- Fixed half of a telescope's screw focuser; it guides the tube that carries the eyepiece.
- Datum: axis of the telescope tube, distances outward. The tube's paper wall runs from 127 to 132 mm and has a 48.5 mm hole.
- Inside the wall lies a packing piece with a flat face at 119 mm and the same 48.5 mm hole. It and the wall have 4.5 mm holes 31 mm either side of the focuser's axis, along the tube, for M4 × 20 screws from outside with 1 mm washers.
- The moving tube has an M39 × 3 outside thread, 59 mm long, and a collar that must land at 150 mm. It travels 50 mm outward from there, where its thread ends at 135 mm in a 2 mm chamfer.
- The thread's play must be adjustable from outside.
- Incoming light fills a 101.5 mm radius; keep out of it.
- Eyepieces to 350 g, dew. Make 50 a year.

The wall is thin paper, so I clamp it from inside with a wide flange and let only the sleeve pass through. Both are one turned piece of aluminium 6061-T6, anodised: light, and good for a clean thread.

The flange is 74 mm across and 6 mm thick, with two tapped M4 holes 31 mm from the axis. It lies from 113 to 119 mm, clear of the light. The sleeve is 48 mm outside, 0.5 mm under the hole, and 37 mm long in all, which puts its top at 150 mm.

M39 × 3 runs the full length and leaves a 4.5 mm wall. With the moving tube right out, about 13 mm of thread still holds, over four turns. An M3 hole through the side, 9 mm below the top, takes a nylon-tipped screw that bears on the thread and removes its play. It lies 9 mm outside the wall, within reach.

The part in FreeCAD (millimetres):

```python
"""Eyepiece holder.

z = 0 is the flange's inner face, 113 mm from the axis of the telescope tube.
z points outward, x along the telescope tube.
"""

import FreeCAD as App
import Part
from FreeCAD import Vector

INCH = 25.4
TUBE_BORE = 10 * INCH
BORE_R = TUBE_BORE / 2
HOLDER_D, HOLDER_TOP = 48, 150
FLANGE_D, FLANGE_T, HOLDER_SCREWS = 74, 6, [(-31, 0), (31, 0)]  # inside the tube
SADDLE_T = 8
HOLDER_BASE = BORE_R - SADDLE_T - FLANGE_T
HOLDER_L = HOLDER_TOP - HOLDER_BASE
DRAW_D = 39
DRAG_Z = HOLDER_L - 9  # a nylon-tipped screw takes up the thread's play
EDGE = 0.5  # chamfer round the sleeve's top

flange = Part.makeCylinder(FLANGE_D / 2, FLANGE_T)
sleeve = Part.makeCylinder(
    HOLDER_D / 2, HOLDER_L - FLANGE_T - EDGE, Vector(0, 0, FLANGE_T)
)
sleeve_top = Part.makeCone(
    HOLDER_D / 2, HOLDER_D / 2 - EDGE, EDGE, Vector(0, 0, HOLDER_L - EDGE)
)
holder = flange.multiFuse([sleeve, sleeve_top]).removeSplitter()

holder = holder.cut(
    Part.makeCylinder(DRAW_D / 2, HOLDER_L + 2, Vector(0, 0, -1))
)  # M39 x 3
for x, y in HOLDER_SCREWS:
    holder = holder.cut(
        Part.makeCylinder(4 / 2, FLANGE_T + 2, Vector(x, y, -1))
    )  # M4

drag_tap = Part.makeCylinder(
    3 / 2, HOLDER_D / 2 + 1, Vector(0, 0, DRAG_Z), Vector(0, 1, 0)
)  # M3
holder = holder.cut(drag_tap)

result = holder
Part.show(result)
```
